Behind a servo motor's rear shield, this piece holds the resolver and the signal connector. Its front face and the shaft's axis are the datum; x across, y up, in mm.

- Shield: register 134 × 2.8; an O-ring of 136 bore in the shield; M5 threads at (-35, 70) and quarter turns; 8 mm dowel, 6 proud, at (-32, -69.5).
- Bearing plate and screw heads reach 10.7 inside radius 47.
- Resolver: 52 across, rim 57 × 2 ending at 34.95. It must turn for zeroing, then be held by three M3 clamps on radius 32, with a heel step of 0.3.
- Connector: foot 26 square on a face 77.5 above the axis, centred at x 16, 18 back; four M3 at ±10; 15 mm way for leads.
- Cover: M5 at (32, 69.5) and quarter turns.
- A sensor plug, 7 × 5, passes through from the front.
- IP64. 6,000 a year. Stay within 192 square.

Bosses, web and connector seat all come from one die, so A380 is die cast with 4 mm walls, then turned, tapped and faced. It is 155 mm across flats and 34.5 mm long.

A 4 mm web starts at 11.5 mm, just clear of the bearing plate's screw heads, and carries a 63 mm hub for the resolver. The rim's recess is 1.55 mm deep, so the 2 mm rim stands 0.45 mm proud. With a 0.3 mm step, each clamp's heel clears the housing by 0.15 mm and its toe always grips the rim.

The M5 screws to the shield sit in open corner notches, outside the sealed room, so their heads need no seals. Under the connector the wall grows to 6.4 mm. The M3 holes are drilled 5.65 mm deep and end blind, because they lie outside the connector's O-ring. A 12 mm hole in the web passes the sensor's plug.

The model, in build123d:

```python
"""Resolver housing."""

from math import cos, radians, sin, tan
from build123d import *

FRAME = 192
STACK_X, STACK_LENGTH, HOUSING_X = 37, 80, 189
REAR_X = STACK_X + STACK_LENGTH  # the shields bear on the stack with their whole joint faces
WALL = 4
FIT = 0.06  # play of a register on the diameter
STOCK = 0.6  # left on the castings for machining
DRAFT, CORE_DRAFT = 0.8, 2
LEAD_IN = 0.5
REAR_LENGTH = HOUSING_X - REAR_X
REAR_BEARING, REAR_BEARING_X = (30, 62, 16), 176  # 6206
BRAKE_SEAT = REAR_BEARING_X - REAR_X
NIP = 0.2  # the outer ring, 15.88 to 16 wide, stands proud of its pocket for the plate to clamp it
REAR_TOP = BRAKE_SEAT + REAR_BEARING[2] - NIP  # the bearing hub ends level with the register
REGISTER_D = 134
REGISTER_HEIGHT = REAR_TOP - REAR_LENGTH
DOWEL = (8, 16)
DOWEL_SEAT = 10
DOWEL_PLAY = 0.1
SENSOR_WAY_ANGLE = 135
SIGNAL_WAY = 15
HOUSING_LENGTH = 34.5
HOUSING_FLATS, HOUSING_CORNER, HOUSING_WAIST = 155, 37.5, 52
HOUSING_CORNER_R, HOUSING_WAIST_R = 8, 10
HOUSING_SCREW_AT, NOTCH_SEAT, NOTCH_ROOM, NOTCH_BOSS = (-35, 70), 28.5, 5.2, 17
COVER_SCREW_AT, COVER_BOSS = (32, 69.5), 16
HOUSING_WEB, HOUSING_WEB_T, RESOLVER_HUB_D = 11.5, 4, 63
WEB_WAY_R = 47
WEB_WAY = 12
SIGNAL_X, SIGNAL_Y, SIGNAL_PAD = 207, 16, 30
RESOLVER_D = 52
RESOLVER_RIM_D, RESOLVER_RIM_T, CLAMPS, CLAMP_R = 57, 2, 3, 32
RESOLVER_RECESS_R = RESOLVER_RIM_D / 2 + 0.5
CLAMP_STEP = 0.3
HEEL_GAP = 0.15  # under each clamp's heel, 0.04 to 0.26 over the tolerances, so that its toe always lands first
RESOLVER_PROUD = CLAMP_STEP + HEEL_GAP  # the rim stands proud of the housing, for the clamps to bear on
RESOLVER_LEDGE = RESOLVER_RIM_T - RESOLVER_PROUD
SIGNAL = dict(foot=26, corner=2, seat=4, shoulder=8.5, collar=12, screw=10, screw_d=3, tapped=4.8, wall=6.4, head=6.4, neck=21, floor=2, way=SIGNAL_WAY,
              axis=28, thread=23, mouth=41, swing=(-180, 0))
PITCH = {3: 0.5, 4: 0.7, 5: 0.8, 6: 1, 8: 1.25, 12: 1.75}
DRILL_POINT, FLAT_POINT = 118, 180
CLEAR = {3: 3.4, 4: 4.5, 5: 5.5, 6: 6.6, 8: 9}
COVER_THREAD = 12
CLAMP_THREAD = 8.5


def polar(r, angle):
    return r * cos(radians(angle)), r * sin(radians(angle))


def quartered(x, y):
    """A point and its three turns by a right angle."""
    return [(x, y), (-y, x), (-x, -y), (y, -x)]


def lean(depth, angle):
    return depth * tan(radians(angle))


def outline(*points, plane=Plane.XY):
    """A polygon; a point's third number rounds that corner."""
    corners = [p[:2] for p in points]
    if sum(a[0] * b[1] - b[0] * a[1] for a, b in zip(corners, corners[1:] + corners[:1])) < 0:
        corners.reverse()
    with BuildSketch(plane) as sketch:
        Polygon(*corners, align=None)
        for x, y, radius in (p for p in points if len(p) == 3):
            fillet(sketch.vertices().sort_by_distance((x, y))[0], radius)
    return sketch.sketch


def section(*points):
    """Half a section (r, z) to revolve about z."""
    return outline(*points, plane=Plane.XZ)


def fourfold(*points):
    return [(*quartered(*p[:2])[turn], *p[2:]) for turn in range(4) for p in points]


def drafted(sketch, z0, z1, angle, blend=0):
    """A prism from z0 to z1 whose walls lean in by the angle; blend rounds its far end."""
    with BuildPart() as prism:
        extrude(sketch, amount=abs(z1 - z0))
        draft(prism.faces().filter_by(Plane.XY, reverse=True), Plane.XY, angle)
        if blend:
            fillet(prism.edges().group_by(Axis.Z)[-1], blend)
    return Pos(0, 0, z0) * (prism.part if z1 > z0 else prism.part.mirror(Plane.XY))


def cone(d, z0, z1, angle=CORE_DRAFT):
    """A cored hole or a boss, d across at z0."""
    with BuildPart() as pin:
        revolve(section((0, z0), (d / 2, z0), (d / 2 - lean(abs(z1 - z0), angle), z1), (0, z1)), Axis.Z)
    return pin.part


def drill_depth(thread, depth):
    return depth + 1.5 * PITCH[thread] + 0.1


def tapped(thread, depth, drilled=None, point=DRILL_POINT):
    """A blind tapped hole down from z = 0, with the drill's point."""
    r, core, bottom = thread / 2, (thread - PITCH[thread]) / 2, drilled or drill_depth(thread, depth)
    with BuildPart() as hole:
        revolve(section((0, 0), (r, 0), (r, -depth), (core, -depth), (core, -bottom), (0, -bottom - lean(core, 90 - point / 2))), Axis.Z)
    return hole.part


def drilled(d, depth):
    """A blind hole down from z = 0, with a lead-in and the drill's point."""
    r = d / 2
    with BuildPart() as hole:
        revolve(section((0, 0), (r + LEAD_IN, 0), (r, -LEAD_IN), (r, -depth), (0, -depth - lean(r, 90 - DRILL_POINT / 2))), Axis.Z)
    return hole.part


def housing_outline(inset=0):
    half, corner, waist = HOUSING_FLATS / 2 - inset, HOUSING_CORNER - 0.6 * inset, HOUSING_WAIST - 0.75 * inset
    return outline(*fourfold((half, corner, HOUSING_CORNER_R - inset), (waist, waist, HOUSING_WAIST_R + inset), (corner, half, HOUSING_CORNER_R - inset)))


def softened(sketch, radius):
    """The sketch with its sharp corners rounded."""
    with BuildSketch() as soft:
        add(sketch)
        edges = soft.wire().order_edges()
        sharp = [a @ 1 for a, b in zip(edges, edges[1:] + edges[:1]) if (a % 1).dot(b % 0) < 0.999]
        fillet([soft.vertices().sort_by_distance(corner)[0] for corner in sharp], radius)
    return soft.sketch


def housing_room(connector=False):
    """The inside of the resolver housing, its gasket and its cover."""
    with BuildSketch() as room:
        add(housing_outline(WALL + 0.5))
        for places, d in ((HOUSING_SCREWS, NOTCH_BOSS), (COVER_SCREWS, COVER_BOSS)):
            with Locations(*places):
                Circle(d / 2, mode=Mode.SUBTRACT)
        if connector:  # the wall thickens under the connector's seat
            start, top = SIGNAL_Y - SIGNAL_PAD / 2, HOUSING_FLATS / 2
            add(outline((start, top - SIGNAL["wall"]), (COVER_SCREW_AT[0], top - SIGNAL["wall"]), (COVER_SCREW_AT[0], top), (start - 10, top)), mode=Mode.SUBTRACT)
    return softened(room.sketch, 2)


def corner_room(x, y, room, far=40):
    """The room for a screw head at (x, y), open toward both near edges."""
    sx, sy = (1 if v > 0 else -1 for v in (x, y))
    return outline((x - sx * room, y - sy * room, room - 0.5), (x + sx * far, y - sy * room), (x + sx * far, y + sy * far), (x - sx * room, y + sy * far))


def top_plane(height, y, z):
    """Where a connector stands on a casting."""
    return Plane((y, height, z), x_dir=(0, 0, 1), z_dir=(0, 1, 0))


def foot_screws(size):
    return quartered(size["screw"], size["screw"])


DOWEL_AT = quartered(*COVER_SCREW_AT)[2]
CLAMP_ANGLES = [30 + i * 360 / CLAMPS for i in range(CLAMPS)]
CLAMP_HOLES = [polar(CLAMP_R, a) for a in CLAMP_ANGLES]
HOUSING_SCREWS, COVER_SCREWS = quartered(*HOUSING_SCREW_AT), quartered(*COVER_SCREW_AT)
WEB_WAY_AT = polar(WEB_WAY_R, SENSOR_WAY_ANGLE)


def seat_pad(y, width, height, end, angle):
    """The raised seat of a connector, from the parting to end, with stock on its top."""
    top, foot = height + STOCK / 2 + lean(end, angle), height - 2
    return drafted(outline((y - width / 2 - 3, foot), (y + width / 2 + 3, foot), (y + width / 2, top), (y - width / 2, top)), -STOCK, end, angle)


SEAT_DEPTH = 9  # of the drill for the leads


def connector_seat(size, plane):
    """What the mill takes for a connector: the face of its pad, the way for its leads, and four threads that end blind, as they lie outside its O-ring."""
    r = size["way"] / 2
    with BuildPart() as way:
        revolve(section((0, 0), (r, 0), (r, -SEAT_DEPTH), (0, -SEAT_DEPTH - lean(r, 90 - DRILL_POINT / 2))), Axis.Z)
    with BuildPart() as seat:
        with Locations(plane):
            Box(size["foot"] + 20, size["foot"] + 20, 3, align=(Align.CENTER, Align.CENTER, Align.MIN))
            add(way.part)
            with Locations(*foot_screws(size)):
                add(tapped(size["screw_d"], size["tapped"], point=FLAT_POINT))
    return seat.part


COVER_BOSS_CORE = 19  # from the front; it ends under the drill's point


def housing_casting():
    """The resolver housing as it leaves the die, z from its front face."""
    top, register, floor = HOUSING_LENGTH + STOCK, REGISTER_D / 2, HOUSING_WEB + HOUSING_WEB_T
    with BuildPart() as room:  # round the resolver's hub
        add(drafted(housing_room(connector=True), top, REGISTER_HEIGHT + 3, 1.2, 1))
        revolve(section((0, 0), (register + 2, 0), (register + 2, REGISTER_HEIGHT + 2.5), (register - 9, floor, 5), (RESOLVER_HUB_D / 2 + 0.8, floor, 1.5), (RESOLVER_HUB_D / 2, top), (0, top)),
                Axis.Z, mode=Mode.SUBTRACT)
        with Locations(*CLAMP_HOLES):
            add(cone(8.5, floor, top, 2), mode=Mode.SUBTRACT)
    with BuildPart() as casting:
        add(drafted(housing_outline(), -STOCK, top, DRAFT))
        add(seat_pad(SIGNAL_Y, SIGNAL_PAD, HOUSING_FLATS / 2, SIGNAL_X - HOUSING_X + SIGNAL_PAD / 2, DRAFT))
        add(room.part, mode=Mode.SUBTRACT)
        # room for the bearing plate
        revolve(section((0, -STOCK), (register - STOCK, -STOCK), (register - STOCK - 0.4, REGISTER_HEIGHT + 1), (register - 10.5, HOUSING_WEB, 3), (0, HOUSING_WEB)), Axis.Z, mode=Mode.SUBTRACT)
        add(cone(RESOLVER_D - STOCK, top, HOUSING_WEB), mode=Mode.SUBTRACT)
        with Locations(WEB_WAY_AT):
            add(cone(WEB_WAY, floor, HOUSING_WEB, 5), mode=Mode.SUBTRACT)
        for x, y in HOUSING_SCREWS:
            add(drafted(corner_room(x, y, NOTCH_ROOM), top, NOTCH_SEAT, 3), mode=Mode.SUBTRACT)
        with Locations(*HOUSING_SCREWS):  # cast to size
            add(cone(CLEAR[5] + 2, -STOCK, NOTCH_SEAT), mode=Mode.SUBTRACT)
        with Locations(*COVER_SCREWS):  # cored from both ends
            add(cone(CLEAR[5] + 2, -STOCK, COVER_BOSS_CORE), mode=Mode.SUBTRACT)
            add(cone(4, top, HOUSING_LENGTH - COVER_THREAD + 0.5, 2.4), mode=Mode.SUBTRACT)
    return casting.part


register, bore, rim, ledge = (REGISTER_D + FIT) / 2, (RESOLVER_D + FIT) / 2, RESOLVER_RECESS_R, HOUSING_LENGTH - RESOLVER_LEDGE
with BuildPart() as housing:
    add(housing_casting())
    revolve(section((FRAME, 0), (register + LEAD_IN, 0), (register, LEAD_IN), (register, REGISTER_HEIGHT + 0.5), (0, REGISTER_HEIGHT + 0.5), (0, -5), (FRAME, -5)), Axis.Z, mode=Mode.SUBTRACT)
    # back face and the resolver's seat
    revolve(section((FRAME, HOUSING_LENGTH), (rim, HOUSING_LENGTH), (rim, ledge), (bore + LEAD_IN, ledge), (bore, ledge - LEAD_IN), (bore, 0), (0, 0), (0, HOUSING_LENGTH + 5),
                    (FRAME, HOUSING_LENGTH + 5)), Axis.Z, mode=Mode.SUBTRACT)
    for places, d, depth in ((COVER_SCREWS, 5, COVER_THREAD), (CLAMP_HOLES, 3, CLAMP_THREAD)):
        with Locations(*[(x, y, HOUSING_LENGTH) for x, y in places]):
            add(tapped(d, depth), mode=Mode.SUBTRACT)
    with Locations(Plane((*DOWEL_AT, 0), z_dir=(0, 0, -1))):  # one of the cored holes is opened for the dowel
        add(drilled(DOWEL[0] + DOWEL_PLAY, DOWEL[1] - DOWEL_SEAT + 1), mode=Mode.SUBTRACT)
    add(connector_seat(SIGNAL, top_plane(HOUSING_FLATS / 2, SIGNAL_Y, SIGNAL_X - HOUSING_X)), mode=Mode.SUBTRACT)

result = housing.part
```
